- Seals a panel filter in a sweeper's dust unit. The same piece is used under the filter and on top of it.
- Datum: the filter's middle.
- Filter frame: 400 × 250 mm outside, with a rim 24 mm wide.
- Spacers hold a gap of 4 mm between the frame and its seats.
- Lower seat: flat sheet, slotted within ±172 by ±101.
- Upper seat, a lid: along the sides, flat flanges from 111 outward; at the ends, the bare edges of 2 mm walls, from 192 to 194.
- A shaker bar, 375 × 90 mm, lies on the filter inside the upper gasket.
- About 900 Pa across the filter; fine concrete dust; constant shaking.
- The lid is opened by hand for each filter change.
- 300 a year.

Dust that slips past the filter goes straight to the fan, so the seal must follow uneven sheet metal under light hand pressure. Soft foam does this. It is 6 mm thick, and the 4 mm gap squeezes it by a third.

The outside is that of the filter frame, 400 × 250, so it is easily lined up when it is glued on. The opening is 376 × 222. Its length clears the 375 mm shaker bar by half a millimetre at each end. Its width begins where the lid's flanges become flat.

That leaves strips 12 mm wide at the ends and 14 along the sides. At the ends the lid's bare 2 mm edge presses near the middle of the strip, with 6 mm of foam outside it and 4 inside. The slots of the lower seat stay well inside the opening.

The ring is die-cut from sheet in one piece, without joints at the corners where dust could pass.

CAD program (OpenSCAD, mm):

```openscad
// Filter gasket.

$fn = 96;

FILTER = [400, 250, 90];
GASKET_T = 6;
CORNER_R = 4;
eps = 0.01;

module oblong(w, h, r) {
    offset(r) square([w - 2 * r, h - 2 * r], center = true);
}

module filter_gasket() {
    difference() {
        linear_extrude(GASKET_T)
            oblong(FILTER[0], FILTER[1], CORNER_R);
        translate([0, 0, -eps])
            linear_extrude(GASKET_T + 2 * eps)
                oblong(FILTER[0] - 24, FILTER[1] - 28, CORNER_R);
    }
}

filter_gasket();
```
